A robot's battery pack, 220 mm wide, 150 mm long and 48 mm high, with edges rounded to 4 mm and a mass of 3.1 kg, has to hang under a horizontal plate and slide out to the front. Measure down from the plate's underside and back from the pack's front face, on the centre line. A foam pad of 80 x 30 mm, 8 mm thick when free, fills the 5.5 mm between plate and pack. Foam on the panel that closes the front presses the pack back. The plate has 4.5 mm holes 127 mm to each side, at 17 mm and 145 mm back. A connector behind the pack takes its nose, 30 mm wide, and tolerates 0.8 mm of height error; it hangs 43 mm down, from 150.5 mm back. Something must stop the pack before it loads the connector. Wheel motors lie below, their tops 57.8 mm down, and side rails stand 162 mm to each side. Emergency stops reach 0.3 g. Volume is 20 a year.

The pack's underside is 53.5 mm down and the motors begin at 57.8 mm, so there are 4.3 mm for a floor. A 2 mm sheet of 5052 leaves 2.3 mm of air. I make the tray as a hat section with four bends, 222 mm wide inside, which gives the pack 1 mm on each side. Bending holds the floor's height well enough for a connector with 0.8 mm of float.

The feet are 24 mm wide and screwed through 4.5 mm holes. Each side carries 15 N of weight and about 60 N from the foam, which presses with some 0.05 MPa at this squeeze. The screws stand about 15 mm from the wall, so these 75 N bend the 162 mm long foot to 10 MPa, and 5052-H32 yields at 190 MPa. A window of 150 x 110 mm takes 87 g out of the floor and leaves a rim of 26 to 36 mm round it.

Two holes, 80 mm to each side and 154 mm back, take 8 mm spacers. The pack's rear face meets these, clear of the connector.

The model, in FreeCAD:

```python
"""Battery tray. Drawn upside down, its feet on z = 0; y points back, and y = 0 lies 81 mm behind the pack's front face."""

import FreeCAD as App
import Part
from FreeCAD import Vector

CLEAR = {3: 3.4, 4: 4.5, 5: 5.5, 6: 6.6}  # ISO 273 medium
BAND_Z = 160
BATTERY = (220, 150, 48)
PAD = (80, 30, 8)
PAD_SQUEEZE = 2.5
BATTERY_STOP = (8, 10)
PAD_GAP = PAD[2] - PAD_SQUEEZE
BATTERY_Z = BAND_Z - PAD_GAP - BATTERY[2]
TRAY_T, TRAY_FOOT, TRAY_GAP, TRAY_BACK = 2, 24, 1, 12  # hangs under the mid plate
TRAY_X = BATTERY[0] / 2 + TRAY_GAP
TRAY_H = BAND_Z - BATTERY_Z
TRAY_L = BATTERY[1] + TRAY_BACK
TRAY_SCREWS, TRAY_WINDOW, TRAY_WINDOW_R = [(s * (TRAY_X + 16), y) for s in (-1, 1) for y in (-64, 64)], (150, 110), 20
BATTERY_STOPS = [(x, (BATTERY[1] + BATTERY_STOP[0] - TRAY_BACK) / 2) for x in (-80, 80)]


def level(points, z):
    """Places at height z."""
    return [Vector(x, y, z) for x, y in points]


def drill(shape, places, d, depth):
    """Holes that go down from their places."""
    return shape.cut([Part.makeCylinder(d / 2, depth, p - Vector(0, 0, depth)) for p in places])


def round_bends(shape, corners, radius):
    """Rounds the edges along y that run through the section's corners (x, z), on both sides."""
    middles = [Vector(s * x, 0, z) for x, z in corners for s in (-1, 1)]
    edges = [e for e in shape.Edges if any((e.CenterOfMass - m).Length < 0.001 for m in middles)]
    return shape.makeFillet(radius, edges)


def hat(half, rise, foot, t, length):
    """A bent hat section, from its inner half width and the length of a foot."""
    right = [
        (half + t, rise + t),
        (half + t, t),
        (half + foot, t),
        (half + foot, 0),
        (half, 0),
        (half, rise),
    ]
    outline = right + [(-x, z) for x, z in reversed(right)]
    points = [Vector(x, -length / 2, z) for x, z in outline]
    strip = Part.Face(Part.makePolygon(points + points[:1])).extrude(Vector(0, length, 0))
    strip = round_bends(strip, [(half + t, t), (half, rise)], t)
    return round_bends(strip, [(half, 0), (half + t, rise + t)], 2 * t)


tray = hat(TRAY_X, TRAY_H, TRAY_FOOT, TRAY_T, TRAY_L)

window = Part.makeBox(*TRAY_WINDOW, TRAY_T, Vector(-TRAY_WINDOW[0] / 2, -TRAY_WINDOW[1] / 2, TRAY_H))
window = window.makeFillet(TRAY_WINDOW_R, [e for e in window.Edges if e.BoundBox.ZLength > TRAY_T / 2])
tray = tray.cut(window)

tray = drill(tray, level(TRAY_SCREWS, TRAY_T) + level(BATTERY_STOPS, TRAY_H + TRAY_T), CLEAR[4], TRAY_T)

result = tray
Part.show(result)
```
